Visitors should see a climbing robot's fingers close on the rung. This part is their visible shell, which rides on the metal hook inside the hand.

Datum: the hook's pivot; X toward the ladder, Y up, Z across.
- The hook is a 10 mm plate centred on Z 0, with an M4 thread at X 50, Y -38. It reaches out to X 79.
- A saddle on the rung fills X 29 to 71 below Y -48; the rung's centre is at Y -70.
- Two fixed fork plates, each 6 mm thick, stand at Z ±16.3 to ±22.3, with heads of 27 mm radius round the pivot. The shell swings 67.5° nose-down past them.
- The mitten's mouth, through which it shows, is 81 mm wide, with its top at Y 25.5 at the sides and Y 29.5 in the middle.
- It carries no load but knocks, and adds little to what a small solenoid must swing.
- Six a year, painted.

Low weight comes first, since the solenoid swings this shell at every rung. It is a hollow hood with a 2 mm wall, printed in PA12 powder, which allows the closed, rounded shape without a mould.

- It is 76 mm wide, so it clears the mitten's mouth by 2.5 mm on each side. Its back is an arc of 78 mm radius that passes outside the hook, with edges rounded to 14 mm.
- Two slots, 8 mm wide, let the fork plates pass with 1 mm on each side. They also divide the front into three fingers.
- A relief of 30 mm radius round the pivot clears the plates' heads by 3 mm.
- Two 2 mm ribs straddle the hook and keep the hood square, so one M4 screw holds it. A deep counterbore from the side leads the key to it. The ribs stand 10.5 mm apart, since a powder print strays by some 0.3 mm and paint adds to it: a gap of 10 mm would leave the 10 mm hook no play, and the hood could jam or not go on. The screw draws its rib against the hook, which sets the hood 0.25 mm to one side and leaves, before stray and paint, 0.75 mm at the fork plates and 2.25 mm at the mitten's mouth on the tighter side.
- The fingertips end 6 mm above the rung's middle, in front of the saddle.

The part in OpenSCAD (millimetres):

```openscad
// Fingers. Fingers or toe cap: a hollow hood over the pawl, with a rib on each side of it.

$fn = 96;
eps = 0.1;

CLEAR_4 = 4.5;
PAWL_Y = -50;
FINGER_RISE = 70;
CHEEK_T = 6;
CHEEK_R = 27;
FORK_SEAT = 44.6;
FORK_PLAY = 0.08;
CHEEK_OUT = (FORK_SEAT - FORK_PLAY) / 2;
CHEEK_IN = CHEEK_OUT - CHEEK_T;
PAWL_T = 10;
PAD_L = 42;
PAD_TOP = 22;
PAD_TOE = 4;
HOOD_W = 76;
HOOD_WALL = 2;
HOOD_ROUND = 14;
HOOD_RIB = 7.25;
HOOD_PLAY = 0.5;  // the gap between the ribs is wider than the pawl by the play
HOOD_SCREW_UP = 10;
FINGER_ARC = [8, -56, 78];  // middle and radius of their backs

RUNG_X = -PAWL_Y;
radius = FINGER_ARC[2];
seat = PAD_TOP - FINGER_RISE;
tip = PAD_TOE + 2 - FINGER_RISE;
nose = RUNG_X + PAD_L / 2 + 1;
hood_screw = [RUNG_X, seat + HOOD_SCREW_UP];

// half section of a drum with rounded rims
module drum(r, w, round) {
    intersection() {
        offset(r = round)
            square([2 * (r - round), w - 2 * round], center = true);
        translate([0, -w / 2 - 1])
            square([r + 1, w + 2]);
    }
}

// half section of the hood: shell and ribs
module section() {
    difference() {
        union() {
            difference() {
                drum(radius, HOOD_W, HOOD_ROUND);
                drum(radius - HOOD_WALL, HOOD_W - 2 * HOOD_WALL, HOOD_ROUND - HOOD_WALL);
            }
            translate([0, -HOOD_RIB])
                square([radius - 1, 2 * HOOD_RIB]);
        }
        translate([-1, -(PAWL_T + HOOD_PLAY) / 2])
            square([radius - HOOD_WALL + 0.2 + 1, PAWL_T + HOOD_PLAY]);
    }
}

module outline() {
    difference() {
        polygon([
            [RUNG_X - PAD_L / 2, seat], [nose, seat], [nose, tip],
            [2 * RUNG_X, tip], [2 * RUNG_X, 40], [14, 40]
        ]);
        circle(d = 2 * CHEEK_R + 6, $fn = 240);
    }
}

difference() {
    intersection() {
        // only the sector that the outline keeps
        translate([FINGER_ARC[0], FINGER_ARC[1], 0])
            rotate([0, 0, -15])
                rotate_extrude(angle = 120, $fn = 240)
                    section();
        linear_extrude(height = 2 * HOOD_W, center = true)
            outline();
    }

    // the cheeks pass between the fingers
    for (way = [-1, 1])
        translate([0, -16 - 2 * FINGER_RISE, way * (CHEEK_IN + CHEEK_T / 2) - (CHEEK_T + 2) / 2])
            cube([4 * RUNG_X, 2 * FINGER_RISE, CHEEK_T + 2]);

    // screw hole, counterbored down to the rib
    translate([hood_screw[0], hood_screw[1], 0]) {
        cylinder(d = CLEAR_4, h = HOOD_W / 2);
        translate([0, 0, HOOD_RIB])
            cylinder(r = 4, h = HOOD_W / 2 - HOOD_RIB + eps);
    }
}
```
